The floor of a mower's recessed control panel drains down a 20° slope; 1 mm behind its high edge the hood's 2 mm front flange shuts on a level surface.

Datum: middle of the high edge. Places are (right, down the slope) in mm.

- Breaker, nose 36 x 45, at (-83, 63); its lid has M4 screws on 56 x 96. Under the floor a strap holds its body on two M5 weld studs, at (-116, 63) and (-50, 63).
- Antenna M12 (-13, 41); button 16 mm (28, 31); stop button 22 mm (-13, 101).
- Beacon (72, 85): cable, three M4 studs on a 60 mm circle, one uppermost.
- Charging socket, 19.6 mm barrel (131, 74): two M4 screws 42 apart along the slope.
- Latches: M4 screws at (±130.4, 31.5) and (±145.1, 34.1).
- Drain tubes, 12 mm (±40, 139).

The surrounding 2 mm rim is 326 mm wide outside at the low edge, 149 mm down, and 346 mm where its sides end, 19 mm down; low corners R45. Hands press with 100 N. Rain and hoses. 200 a year.

Everything here but the breaker's two weld studs is a hole in a sloping sheet, so one laser-cut blank of 2 mm DC01 with a single bend will do. The bend turns the 20° floor into a level ledge 16 mm deep, on which the hood's flange lands.

The floor is 150 mm long and widens from 328 to 347 mm. It therefore reaches about 1 mm beyond the rim at the low edge and 0.5 to 1 mm at the sides, which gives the weld a seat. The low corners have a 45 mm radius.

Round fittings get 0.2 to 0.5 mm of clearance, so their own gaskets cover the gap. The breaker's nose passes a 37 x 46 mm window, while its body stays below, held by its strap. The strap's two M5 studs are welded to the underside and are not in the model. All M4 screws and studs have 4.5 mm holes.

Two 12.2 mm holes take the drain tubes. Their edges come within 5 mm of the low edge, so little water stays behind.

The model, in build123d:

```python
"""Panel. The floor of the recess; the hood shuts on its ledge.

Drawn in the machine's coordinates: the middle of the high edge is at (0, -350, 567), and places on the floor count negative down the slope."""

import math
from build123d import *

SIDES = (-1, 1)  # left, right
CLEAR = {3: 3.4, 4: 4.5, 5: 5.5, 6: 6.6, 8: 9, 10: 11, 12: 13.5, 16: 17.5}  # clearance holes
SEAM = 0.1  # root gap of the welds in the covers
SKIN = 2  # sheet of all covers
SKIN_BEND = 3
COVER_SLOPE = 20
RIM_HALF, RIM_NEAR_HALF, RIM_Y, RIM_CORNER = 173, 163, -490, 45
PANEL_Y, PANEL_Z, PANEL_LEDGE = -350, 567, 16
BREAKER = (-83, -63)
BREAKER_SCREWS = (56, 96)
ANTENNA = (-13, -41)
BUTTON = (28, -31)
STOP = (-13, -101)
BEACON, BEACON_SCREWS = (72, -85), 60
SOCKET, SOCKET_SCREWS = (131, -74), 42
DRAIN = (40, -139)
DRAIN_D = 12
LATCH = (140, -20)
LATCH_SKEW = 10


def tan(degrees):
    return math.tan(math.radians(degrees))


def sin(degrees):
    return math.sin(math.radians(degrees))


def cos(degrees):
    return math.cos(math.radians(degrees))


def both(half):
    """The whole outline, from its right half."""
    return [*half, *((-x, *rest) for x, *rest in reversed(half) if x)]


def rounded(points, radius):
    """A polygon with round corners; a third number in a point is its own radius."""
    with BuildSketch() as outline:
        with BuildLine():
            Polyline(*(p[:2] for p in points), close=True)
        make_face()
        for p in points:
            if r := p[2] if len(p) > 2 else radius:
                fillet(outline.vertices().sort_by_distance((p[0], p[1], 0))[0], r)
    face = outline.sketch.face()
    return face if face.normal_at().Z > 0 else -face


def folded(points, t, radius):
    """The section of a sheet t thick whose middle runs through points, with that inner bend radius."""
    spots = [Vector(*p) for p in points]
    ways = [(b - a).normalized() for a, b in zip(spots, spots[1:])]
    radii = radius if isinstance(radius, tuple) else (radius,) * len(ways)
    faces = []
    for side in SIDES:
        face = []
        for k, spot in enumerate(spots):
            before, after = ways[max(k - 1, 0)], ways[min(k, len(ways) - 1)]
            mitre = (before + after) / (1 + before.dot(after))
            corner, turn = spot + Vector(-mitre.Y, mitre.X) * (side * t / 2), before.cross(after).Z
            face.append((corner.X, corner.Y, radii[k - 1] + t * (turn * side < 0) if abs(turn) > 1e-6 else 0))
        faces.append(face)
    return rounded(faces[0] + faces[1][::-1], 0)


def square(wide, high, x=0, y=0):
    return [(x + i * wide / 2, y + j * high / 2) for i, j in ((-1, -1), (1, -1), (1, 1), (-1, 1))]


SLOPE = Vector(0, -sin(COVER_SLOPE), cos(COVER_SLOPE))
PANEL = Plane(origin=(0, PANEL_Y, PANEL_Z), x_dir=(1, 0, 0), z_dir=SLOPE)


def on_panel(spot, lift=0, turn=0):
    return Location(PANEL) * Location((*spot, lift), (0, 0, turn))


LATCHES = [on_panel((s * LATCH[0], LATCH[1]), turn=-s * LATCH_SKEW) for s in SIDES]
LATCH_SCREWS = [at * Pos(x, -13) for at in LATCHES for x in (-7.5, 7.5)]
PANEL_SCREWS = [
    *(on_panel(spot) for spot in square(*BREAKER_SCREWS, *BREAKER)),
    *(on_panel((SOCKET[0], SOCKET[1] + s * SOCKET_SCREWS / 2)) for s in SIDES),
]
BEACON_STUDS = [on_panel(BEACON, turn=a) * Pos(0, BEACON_SCREWS / 2) for a in (0, 120, 240)]

deep = (PANEL_Y - RIM_Y) / cos(COVER_SLOPE) + 1
knee = (PANEL_Y + SKIN / 2 * tan(COVER_SLOPE / 2), PANEL_Z - SKIN / 2)
with BuildPart() as panel:
    with BuildSketch(Plane.YZ):
        add(folded([(knee[0] - 170 * cos(COVER_SLOPE), knee[1] - 170 * sin(COVER_SLOPE)), knee, (PANEL_Y + PANEL_LEDGE, knee[1])], SKIN, SKIN_BEND))
    extrude(amount=RIM_HALF + 1, both=True)
    with BuildSketch(PANEL):
        add(rounded(both([(RIM_NEAR_HALF + 1, -deep, RIM_CORNER), (RIM_HALF + 0.5, -20, 0), (RIM_HALF + 0.5, 40, 0)]), 0))
    extrude(amount=30, both=True, mode=Mode.INTERSECT)
    with BuildSketch(PANEL):
        with Locations(BREAKER):
            RectangleRounded(37, 46, 1)  # nose of a two-pole DIN breaker
        for spot, d in ((ANTENNA, 12.5), (BUTTON, 16.2), (STOP, 22.3), (BEACON, 14), (SOCKET, 20)):
            with Locations(spot):
                Circle(d / 2)
        with Locations(*((s * DRAIN[0], DRAIN[1]) for s in SIDES)):
            Circle(DRAIN_D / 2 + SEAM)
    extrude(amount=-SKIN, mode=Mode.SUBTRACT)
    with Locations(*PANEL_SCREWS, *LATCH_SCREWS, *BEACON_STUDS):
        Hole(CLEAR[4] / 2, SKIN)

result = panel.part
```
